A syringe pump needs its backbone, 800 a year. Datum: the motor's end face, the syringe's axis, and the mounting panel; z away from the panel. The axis is at z = 15.

At the end face a 2 mm motor plate is held by M3 screws at y = ±17.5, z = 15, and located by 3 mm dowels at y = ±17.5, z = 24. Four screw heads, 4.5 across and 2.5 high, stand out of it on a 23 mm square. A sliding block, 24 long, 15.5 wide and reaching z = 22.75, moves 25 mm; a 2 mm nut follows it. It must not turn, and its 4 mm pin reaches out to a light barrier at the back.

The glass syringe is 9 across with a flange of 12 × 4. Technicians take it out through the panel after removing a 23 × 12 × 3 retainer. The force along the axis is 40 N, 50 at most. Four M3 screws come through the panel, 10 and 66 from the end face at y = ±17.5. M3 screws also hold the retainer, 67.5 from the end face at y = ±8, and on the back the light barrier, 49 from it at y = ±4, and a clip, 32 from it at y = -12.5, that keeps the motor's lead away from what moves behind the pump.

Syringe and screw must share one axis, so I cut both seats from one aluminium bar, 75 × 42 × 30, in the same clamping. All pockets open towards the panel, which is the way the syringe comes out.

The block's channel is 51 long: nut, block and stroke, 2 + 24 + 25. At 16 wide and 23 deep it leaves the block 0.25 mm on each side, enough to slide and too little to turn. A slot through the floor lets the pin reach the light barrier.

Beyond a 4 mm web lies the syringe's bed, 9.1 wide, with a 4.1 mm groove for the flange. The groove takes the plunger's force in both directions, so the retainer only keeps the glass from falling out. It sits 0.1 mm clear and never squeezes it.

Beside the channel the walls are 13 thick, which gives room for screws and dowels. The end face is drilled and reamed in a jig, with four reliefs, 5 across and 3 deep, for the screw heads.

CAD program (CadQuery, mm):

```python
"""Pump frame."""

import cadquery as cq

PITCH = {2.5: 0.45, 3: 0.5, 4: 0.7, 5: 0.8, 6: 1}
FRAME_L, FRAME_W, FRAME_H, PUMP_AXIS_Z, STROKE = 75, 42, 30, 15, 25
CHANNEL_W, CHANNEL_DEEP, CHANNEL_R, CHANNEL_END = 16, 23, 3.2, 4
FRAME_SCREWS = [(x, y) for x in (-66, -10) for y in (-17.5, 17.5)]
PUMP_CLIP_AT = (-32, -19)  # where a P-clip on the back holds the motor's lead, away from what moves behind the pump
PLATE_SCREW_Y = 17.5
HEAD_RELIEF = (5, 3)
DOWEL = (3, 8)
DOWEL_DEEP = 5.5
DOWEL_RISE = 9
BLOCK_L = 24
BLOCK_FLAG_X = 12
FLAG_SLOT_W = 5
FRAME_TAP, SYRINGE_PLAY = (7, 8.5), 0.1  # depth of thread and of drill
RETAINER_X = -67.5
RETAINER_SCREW_Y = 8
RETAINER_BAY_W = 26
SYRINGE_D = 9
SYRINGE_CAP = (12, 4)
ACTUATOR_HOLES = 23
LOCK_NUT_T = 2
SENSOR_BEAM = 2
SENSOR_HOLES = ((-4, 13), (4, 13))
P_CLIP_D = 4
P_CLIP_LEG = 4.5


def middle(span):
    return (span[0] + span[1]) / 2


def holes(plane, points, d, depth):
    """Blind holes at points on a plane, going down from it."""
    return cq.Workplane(plane).pushPoints(points).circle(d / 2).extrude(-depth)


def tapped(plane, points, d, thread, drilled):
    """Blind tapped holes at points on a plane, going down from it."""
    return holes(plane, points, d, thread).union(holes(plane, points, d - PITCH[d], drilled))


CHANNEL_L = LOCK_NUT_T + BLOCK_L + STROKE
SYRINGE_X = -CHANNEL_L - CHANNEL_END  # the barrel's open end
FLAG_X = (BLOCK_FLAG_X - CHANNEL_L, BLOCK_FLAG_X - CHANNEL_L + STROKE)
PUMP_SENSOR_X = FLAG_X[0] + SENSOR_BEAM + 1  # in the frame; the pump homes towards empty, and breaks its beam 3 before the stop
PUMP_CLIP_HOLE = (PUMP_CLIP_AT[0], PUMP_CLIP_AT[1] + P_CLIP_D / 2 + P_CLIP_LEG)
DOWELS = [(way * PLATE_SCREW_Y, DOWEL_RISE) for way in (-1, 1)]  # on the frame's end
RETAINER_Z = PUMP_AXIS_Z - SYRINGE_D / 2 - SYRINGE_PLAY  # it shuts the glass in without squeezing it

FRAME_END = cq.Plane((0, 0, PUMP_AXIS_Z), (0, 1, 0), (1, 0, 0))
FRAME_BACK = cq.Plane((0, 0, FRAME_H), (1, 0, 0), (0, 0, 1))
OPEN_FACE = cq.Plane((0, 0, 0), (1, 0, 0), (0, 0, -1))
RETAINER_SEAT = cq.Plane((0, 0, RETAINER_Z), (1, 0, 0), (0, 0, -1))

# The frame's pockets, each with its depth from the open face.
channel = (
    cq.Workplane("XY")
    .rect(2 * CHANNEL_L, CHANNEL_W)
    .extrude(CHANNEL_DEEP)
    .edges("|Z")
    .fillet(CHANNEL_R)
)
bay = (
    cq.Workplane("XY", origin=(-FRAME_L, 0, 0))
    .rect(2 * (FRAME_L - CHANNEL_L + CHANNEL_END), RETAINER_BAY_W)
    .extrude(RETAINER_Z)
    .edges("|Z")
    .fillet(CHANNEL_R)
)
bed_w = SYRINGE_D + SYRINGE_PLAY
bed = (
    cq.Workplane("XY", origin=(middle((-FRAME_L, -CHANNEL_L)), 0, 0))
    .slot2D(FRAME_L - CHANNEL_L + SYRINGE_D + bed_w, bed_w)
    .extrude(PUMP_AXIS_Z + SYRINGE_D / 2)
)
groove_w = SYRINGE_CAP[1] + SYRINGE_PLAY
groove = (
    cq.Workplane("XY", origin=(SYRINGE_X - SYRINGE_CAP[1] / 2, 0, 0))
    .slot2D(SYRINGE_CAP[0] + groove_w, groove_w, 90)
    .extrude(PUMP_AXIS_Z + SYRINGE_CAP[0] / 2 + 0.2)
)
flag_slot = (
    cq.Workplane("XY", origin=(middle(FLAG_X), 0, 0))
    .slot2D(STROKE + 1 + FLAG_SLOT_W, FLAG_SLOT_W)
    .extrude(FRAME_H)
)

frame = (
    cq.Workplane("XY", origin=(-FRAME_L, 0, 0))
    .box(FRAME_L, FRAME_W, FRAME_H, centered=(False, True, False))
    .cut(channel)
    .cut(bay)
    .cut(bed)
    .cut(groove)
    .cut(flag_slot)
)

frame = (
    frame
    .cut(tapped(OPEN_FACE, FRAME_SCREWS, 3, *FRAME_TAP))
    .cut(tapped(RETAINER_SEAT, [(RETAINER_X, way * RETAINER_SCREW_Y) for way in (-1, 1)], 3, *FRAME_TAP))
    .cut(tapped(FRAME_END, [(way * PLATE_SCREW_Y, 0) for way in (-1, 1)], 3, *FRAME_TAP))
    .cut(tapped(FRAME_BACK, [PUMP_CLIP_HOLE], 3, *FRAME_TAP))
)

# room for the heads of the actuator's screws
head_relief = (
    cq.Workplane(FRAME_END)
    .rarray(ACTUATOR_HOLES, ACTUATOR_HOLES, 2, 2)
    .circle(HEAD_RELIEF[0] / 2)
    .extrude(-HEAD_RELIEF[1])
)

frame = (
    frame
    .cut(head_relief)
    .cut(holes(FRAME_END, DOWELS, DOWEL[0] - 0.02, DOWEL_DEEP))
    .cut(holes(FRAME_BACK, [(PUMP_SENSOR_X - y, x) for x, y in SENSOR_HOLES], 3, FRAME_H - CHANNEL_DEEP))
)

result = frame
```
